A 1.5 mm galvanised wire rope needs an end that hooks into a plastic trigger. The trigger's seat is half round, 6.2 mm across, with its axis parallel to the trigger's pivot and square to the rope. Cheeks 6.6 mm apart close it at both ends. The rope leaves through a slit about 2 mm wide in the middle of the seat. As the trigger swings by up to 45°, the end has to swivel so that the rope isn't bent where it enters. The seat is glass-filled nylon, and I'd like to keep the pressure on it below 25 MPa. The rope pulls with up to 500 N and must not slip out. The finished cable's length matters to half a millimetre. Damp is likely. Allow for 200,000 a year.

To swivel about one axis and spread its load, the end should be a barrel lying across the rope. A ball would touch the seat over a smaller area.

It is 6 mm across, for 0.2 mm of play in the seat, and 6.2 mm long, which uses nearly all the width between the cheeks. Less the slit and the chamfered ends, about 21 mm² bears on the nylon: 500/21 = 24 MPa.

The rope passes through a 1.6 mm cross hole, so the full 6 mm of the barrel can grip it. The barrel is swaged on the rope, which fixes the length at the same time. That calls for a ductile metal that stands damp, so I choose brass C260, headed from wire and then cross-drilled. The ends have 0.3 mm chamfers, so that they don't scrape the cheeks as the barrel turns.

The part in OpenSCAD (millimetres):

```openscad
// Cable nipple.

$fn = 96;

// the barrel's diameter, cross hole, length and chamfer before it is swaged
END_D = 6;
END_BORE = 1.6;
NIPPLE_L = 6.2;
NIPPLE_EDGE = 0.3;

module bore() {
    rotate([0, 90, 0])
        cylinder(h = 2 * END_D, d = END_BORE, center = true);
}

module nipple() {
    difference() {
        hull() {
            cylinder(h = NIPPLE_L - 2 * NIPPLE_EDGE, d = END_D, center = true);
            cylinder(h = NIPPLE_L, d = END_D - 2 * NIPPLE_EDGE, center = true);
        }
        bore();
    }
}

nipple();
```
